- Removable cover for one long side, one end and two corners of a mobile robot's base. An identical piece, turned by half a turn, closes the rest.
- Datum: robot centre and ground. Body 524 × 780 mm, corner radius 38.
- Above: a hood plate with its underside at 190.
- Below: a 2 mm flange ring from 28 to 30 is welded inside the lower edge. Its open slots hang on four shoulder screws that stay in the chassis.
- End: a flush hatch, 236 wide, reaches up to 177.
- Corner at x −262, y −390: a scanner cover reaches to x −135 and y −301, from height 142 upward.
- Long side: a light strip, 679 × 41, is centred at y 0, height 104.
- Outside: sensors hang over the upper edge with 0.5 clearance, and a rating plate, 72 × 56, is stuck to the end at x 180, height 147.
- At least 500 mm² of vents low in the long side.
- Knocks and wiping; 300 a year.

This is a cover that carries no load, so 1.5 mm DC01 is enough. Bare, it would rust under wet wiping, so it is painted once the flange is welded in. The blank is laser-cut flat with all its openings, then two corners are rolled to 38 mm outside.

The sheet runs from 28 to 189.5 mm, which keeps it 0.5 mm under the hood so that it can slide out. One end stops 1 mm short of the meeting line, which leaves a visible, even seam to the twin.

The hatch opening is 238 mm wide and ends at 178 mm, so an 11.5 mm strip above it ties both halves of the end together. The light window is 680 × 42 mm. Between it and the scanner's cut-out 15 mm of sheet remain.

Five upright slots of 5 × 26 mm give about 620 mm² of vent below the light. The rating plate and the sensors need no holes here.

The model, in CadQuery:

```python
"""Skirt."""

import cadquery as cq

RUN_GAP = 0.5
WIDTH, LENGTH, CORNER_R, SKIN, WRAP_LAP = 524, 780, 38, 1.5, 2
SIDE, END = WIDTH / 2, LENGTH / 2
SKIRT_Z = 28
BASE_TOP = 192
HOOD_T = 2
HOOD_Z = BASE_TOP - HOOD_T
HATCH_W = 238
HATCH_TOP = 178
SEAM = 1
LIGHT_L = 680
LIGHT_Z = 104
LIGHT_H = 42
SCANNER_COVER_X, SCANNER_COVER_Y, SCANNER_COVER_Z = -134, -300, 140
SLIT_AT, SLIT_SIZE, SLIT_PITCH, SLITS = (-240, 55), (5, 26), 30, 5  # vents in the skirts


def brick(x0, x1, y0, y1, z0, z1):
    return cq.Workplane("XY", origin=(x0, y0, z0)).box(x1 - x0, y1 - y0, z1 - z0, centered=False)


def make_skirt():
    """The hatch locks it. With hatch and scanner cover off, it is drawn off its four screws, lowered and taken away sideways, which lays a drive wheel bare."""
    left_end = END - CORNER_R - WRAP_LAP - SEAM
    right_end = -END + CORNER_R + WRAP_LAP
    inner_r = CORNER_R - SKIN
    skirt = (
        cq.Workplane("XY", origin=(0, 0, SKIRT_Z))
        .moveTo(-SIDE, left_end)
        .lineTo(-SIDE, -END + CORNER_R)
        .tangentArcPoint((CORNER_R, -CORNER_R))
        .lineTo(SIDE - CORNER_R, -END)
        .tangentArcPoint((CORNER_R, CORNER_R))
        .lineTo(SIDE, right_end)
        .lineTo(SIDE - SKIN, right_end)
        .lineTo(SIDE - SKIN, -END + CORNER_R)
        .tangentArcPoint((-inner_r, -inner_r))
        .lineTo(-SIDE + CORNER_R, -END + SKIN)
        .tangentArcPoint((-inner_r, inner_r))
        .lineTo(-SIDE + SKIN, left_end)
        .close()
        .extrude(HOOD_Z - RUN_GAP - SKIRT_Z)
    )
    slits = (
        cq.Workplane("YZ", origin=(-SIDE, *SLIT_AT))
        .rarray(SLIT_PITCH, 1, SLITS, 1)
        .slot2D(SLIT_SIZE[1], SLIT_SIZE[0], 90)
        .extrude(SKIN)
    )
    return (
        skirt
        .cut(brick(-HATCH_W / 2, HATCH_W / 2, -END - 1, -END + 5, 0, HATCH_TOP))
        .cut(brick(-SIDE - 1, SCANNER_COVER_X, -END - 1, SCANNER_COVER_Y, SCANNER_COVER_Z, BASE_TOP))
        .cut(brick(-SIDE - 1, -SIDE + 5, -LIGHT_L / 2, LIGHT_L / 2, LIGHT_Z - LIGHT_H / 2, LIGHT_Z + LIGHT_H / 2))
        .cut(slits)
    )


result = make_skirt()
```
